- Closes a belt drive on the flank of a robot's forearm. One is needed on each side, and the two belts differ in length. Datum: the wrist centre, x back along the forearm, y outward from its middle plane.
- Joint face on the forearm: y = 56, with a gasket that squeezes to 0.8. The opening in it is a half circle of radius 40 about the wrist axis, and runs on 80 wide back to x = 168. M3 threads, 7 deep, at (-44, 0), (2, ±44), (95, ±45.5) and (168, ±45.5) in x and z.
- The forearm's full section starts at x = 175, 73 out from the middle, and the cover should run on from it smoothly.
- Under the cover: a pulley of ⌀27 at x = 0; a motor pulley at x = 99.7 on the right or 143.2 on the left, each movable by 2. They reach y = 67.5. Screw heads within 40 of the wrist axis reach y = 59.5.
- Dust, spatter and knocks; IP50.
- 600 a year.

Its outside has to continue a doubly curved forearm, and its inside has to clear a belt, so the wall varies everywhere. Sand casting in A356 over a core gives that shape at 600 a year and stands up to knocks and spatter. The joint face, belt way and end are milled.

One cover serves both flanks, turned half round about the forearm's axis, because the shape is symmetrical. Its belt way is therefore as long as the longer drive needs. The way is 32 mm wide, 2.5 mm clear of the ⌀27 pulley on each side. Its roof at y = 69.5 stands 2 mm over the pulleys and leaves about 3 mm of wall. A round relief to y = 60.2 clears the screw heads by 0.7 mm.

Seven M3 screws sit in 6 mm counterbores with 3.7 mm of metal under their heads. The end stops 0.5 mm short of the forearm's shoulder, so the gasket alone decides how the cover seats.

The part in FreeCAD (millimetres):

```python
"""Side cover."""

import math

import FreeCAD as App
import Part
from FreeCAD import Vector

CLEAR = {3: 3.4, 4: 4.5, 5: 5.5, 6: 6.6, 8: 9, 10: 11, 16: 18}
RIGHT = Vector(0, 1, 0)


def grid(xs, ys):
    return [(x, y) for x in xs for y in ys]


FOREARM = 660
J4_SEAM = 328
SEAM_GAP = 1
STOCK = 3  # on cast faces that are machined
GASKET_GAP = 0.8
J6_CENTRES = 143.2
MOTOR_PLATE_TRAVEL = 4
NECK_X = FOREARM - J4_SEAM - SEAM_GAP
FORK_ROWS = [
    (NECK_X + STOCK, 58, 58, 2), (322, 59, 58, 2), (290, 65, 58, 2.6), (240, 71, 57, 3.8), (175, 73, 56, 5.2), (100, 73, 55, 5.5),
    (40, 73, 52, 6.5),
    (0, 73, 50, 7), (-14.5, 72.5, 47.5, 7), (-27, 70.5, 42, 7), (-37, 67, 33, 7), (-44.5, 63.5, 22, 7), (-48, 61.5, 12.5, 7),
    (-49.3, 60.5, 4, 7)]
COVER_Y, COVER_END, COVER_ROOF, COVER_SEAT = 56, 175, 67.5, 60.5
COVER_SPOTS = [(-44, 0), *grid((2,), (-44, 44)), *grid((95, 168), (-45.5, 45.5))]
# milled in each cover, 2 over the pulleys and 0.7 over the reducer's screws
BELT_WAY_W, BELT_WAY_ROOF, BELT_WAY_HEADS = 32, 69.5, 60.2
POCKET_R, POCKET_END, POCKET_CORNER = 40, 168, 4.5


def drum(d, start, end, x=0, z=0):
    return Part.makeCylinder(d / 2, end - start, Vector(x, start, z), RIGHT)


def bore(spots, d, start, end):
    return [drum(d, start, end, x, z) for x, z in spots]


def spline(points, first, last):
    """A smooth cubic through the points at even parameters, with the given end derivatives."""
    end = len(points) - 1
    factors, slopes = [0.0], [first]
    for i in range(1, end):
        factors.append(1 / (4 - factors[-1]))
        slopes.append(((points[i + 1] - points[i - 1]) * 3 - slopes[-1]) * factors[-1])
    slopes.append(last)
    for i in range(end - 1, 0, -1):
        slopes[i] = slopes[i] - slopes[i + 1] * factors[i]
    poles = [points[0], points[0] + first * (1 / 3)]
    for i in range(1, end):
        poles.append((points[i] + slopes[i] * (1 / 3)) * 2 - (points[i + 1] - slopes[i + 1] * (1 / 3)))
    poles += [points[end] - last * (1 / 3), points[end]]
    curve = Part.BSplineCurve()
    curve.buildFromPolesMultsKnots(poles, [4] + [1] * (end - 1) + [4], [float(k) for k in range(end + 1)], False, 3)
    return curve.toShape()


def outline(x, half, height, n):
    """A cross-section standing on the parting plane. n: 2 is round, 7 nearly square. Flat flanks lean in for draft."""
    edges = []
    for high in (height, -height):
        lean = min(0.03 * abs(high) * min(n - 2, 1), 0.3 * half)
        fine = []
        for k in range(201):
            turn = k * math.pi / 200
            rise = math.sin(turn) ** (2 / n) if 0 < k < 200 else 0
            fine.append(((half - lean * rise) * math.copysign(abs(math.cos(turn)) ** (2 / n), 100 - k), high * rise))
        run = [0]
        for p, q in zip(fine, fine[1:]):
            run.append(run[-1] + math.dist(p, q))
        points = [Vector(x, half, 0)]
        for k in range(1, 12):
            s = run[-1] * k / 12
            i = sum(r <= s for r in run) - 1
            t = (s - run[i]) / (run[i + 1] - run[i])
            y, z = [p + (q - p) * t for p, q in zip(fine[i], fine[i + 1])]
            points.append(Vector(x, y, z))
        points.append(Vector(x, -half, 0))
        size = run[-1] / 12 / math.hypot(lean, high)
        edges.append(spline(points, Vector(0, -lean, high) * size, Vector(0, -lean, -high) * size))
    return Part.Wire(edges)


def even(rows, count):
    """Rows at even steps, on curves through the given ones that never overshoot."""
    steps = [math.dist(p[:3], q[:3]) for p, q in zip(rows, rows[1:])]
    rates = [[(v - u) / h for u, v in zip(p, q)] for p, q, h in zip(rows, rows[1:], steps)]
    slopes = [rates[0], *([2 * u * v / (u + v) if u * v > 0 else 0 for u, v in zip(p, q)] for p, q in zip(rates, rates[1:])), rates[-1]]
    out = []
    for i in range(count):
        s, k = i * sum(steps) / (count - 1), 0
        while k < len(steps) - 1 and s > steps[k]:
            s, k = s - steps[k], k + 1
        t, h = s / steps[k], steps[k]
        out.append([(1 + 2 * t) * (1 - t) ** 2 * p + t * (1 - t) ** 2 * h * u + t * t * (3 - 2 * t) * q + t * t * (t - 1) * h * v
                    for p, q, u, v in zip(rows[k], rows[k + 1], slopes[k], slopes[k + 1])])
    return out


def body(rows, count=24):
    """One smooth solid through rows (x, half width, half height, n)."""
    return Part.makeLoft([outline(*row) for row in even(rows, count)], True, False, False, 8)


def fork_skin():
    return body(FORK_ROWS, count=40)


def pocket_plan(y, inset=0):
    """An outline with a round nose about the elbow's axis and two rounded corners."""
    r, end, c = POCKET_R - inset, POCKET_END - inset / 2.5, POCKET_CORNER
    k = c * (1 - math.sqrt(0.5))
    return Part.Wire([
        Part.LineSegment(Vector(0, y, r), Vector(end - c, y, r)).toShape(),
        Part.Arc(Vector(end - c, y, r), Vector(end - k, y, r - k), Vector(end, y, r - c)).toShape(),
        Part.LineSegment(Vector(end, y, r - c), Vector(end, y, c - r)).toShape(),
        Part.Arc(Vector(end, y, c - r), Vector(end - k, y, k - r), Vector(end - c, y, -r)).toShape(),
        Part.LineSegment(Vector(end - c, y, -r), Vector(0, y, -r)).toShape(),
        Part.Arc(Vector(0, y, -r), Vector(-r, y, 0), Vector(0, y, r)).toShape(),
    ])


COVER_SINK_D = 6


def side_cover_outside():
    """The right flank of the fork's skin."""
    low = COVER_Y + GASKET_GAP
    return fork_skin().common(Part.makeBox(COVER_END - 0.5 + 60, 90 - low, 140, Vector(-60, low, -70)))


def side_cover_core():
    """The hollow over the belt."""
    return Part.makeLoft([pocket_plan(y, inset)
                          for y, inset in ((50, 2.2), (COVER_SEAT - 2, 2.7), (COVER_ROOF - 2.5, 11), (COVER_ROOF, 22))], True, True)


def belt_way():
    r, end, y = BELT_WAY_W / 2, J6_CENTRES + MOTOR_PLATE_TRAVEL / 2, COVER_Y
    plan = Part.Wire([
        Part.LineSegment(Vector(0, y, r), Vector(end, y, r)).toShape(),
        Part.Arc(Vector(end, y, r), Vector(end + r, y, 0), Vector(end, y, -r)).toShape(),
        Part.LineSegment(Vector(end, y, -r), Vector(0, y, -r)).toShape(),
        Part.Arc(Vector(0, y, -r), Vector(-r, y, 0), Vector(0, y, r)).toShape(),
    ])
    return Part.Face(plan).extrude(RIGHT * (BELT_WAY_ROOF - COVER_Y))


cover = side_cover_outside()
cover = cover.cut(side_cover_core())
cover = cover.cut([belt_way(), drum(2 * POCKET_R, COVER_Y, BELT_WAY_HEADS)])
cover = cover.cut([*bore(COVER_SPOTS, CLEAR[3], COVER_SEAT - 10, COVER_SEAT + 0.1),
                   *bore(COVER_SPOTS, COVER_SINK_D, COVER_SEAT, COVER_SEAT + 20)])

result = cover.removeSplitter()
Part.show(result)
```
